A 40 mm pin joins a cylinder's rod to a robot's link. It lies in a blind bore, and something must stop it from wandering out.

Interfaces, measured from the pin's axis and the floor of the recess round it:

- Recess: 86 mm across, 8 mm deep.
- The pin's end lies level with the floor, and may float by 0.2 mm.
- Two M8 threads, 31 mm to either side of the axis.
- The cross load on the pin goes into the link; only friction and light springs push along it.
- It must come off with a hex key when the cylinder is serviced.
- Hall air with water spray.
- Numbers: 1,500 a year.

With so little force along the pin, a flat plate across its end is enough. It is laser cut from 5 mm mild steel, deburred and powder coated, with no further machining.

The shape is a slot form, 84 x 36 mm. Its round ends leave 1 mm to the recess's wall at each side. It needn't cover the whole 40 mm pin: a bar across the middle holds it just as well, and a little of the pin stays in sight.

Two 9 mm holes, 62 mm apart, take the M8 screws, with 6.5 mm of steel beyond each. The plate lies 3 mm below the rim of the recess.

CAD program (FreeCAD, mm):

```python
"""Pin plate."""

import FreeCAD as App
import Part
from FreeCAD import Vector

CLEARANCE = {4: 4.5, 5: 5.5, 6: 6.6, 8: 9, 10: 11, 12: 13.5, 16: 17.5}  # ISO 273

length, width, thickness = 84, 36, 5
bolt_spacing = 62

r = width / 2
c = length / 2 - r
outline = Part.Wire([
    Part.LineSegment(Vector(-c, -r, 0), Vector(c, -r, 0)).toShape(),
    Part.Arc(Vector(c, -r, 0), Vector(c + r, 0, 0), Vector(c, r, 0)).toShape(),
    Part.LineSegment(Vector(c, r, 0), Vector(-c, r, 0)).toShape(),
    Part.Arc(Vector(-c, r, 0), Vector(-c - r, 0, 0), Vector(-c, -r, 0)).toShape(),
])
plate = Part.Face(outline).extrude(Vector(0, 0, thickness))

for x in (-bolt_spacing / 2, bolt_spacing / 2):
    plate = plate.cut(Part.makeCylinder(CLEARANCE[8] / 2, thickness + 2, Vector(x, 0, -1)))

result = plate
Part.show(result)
```
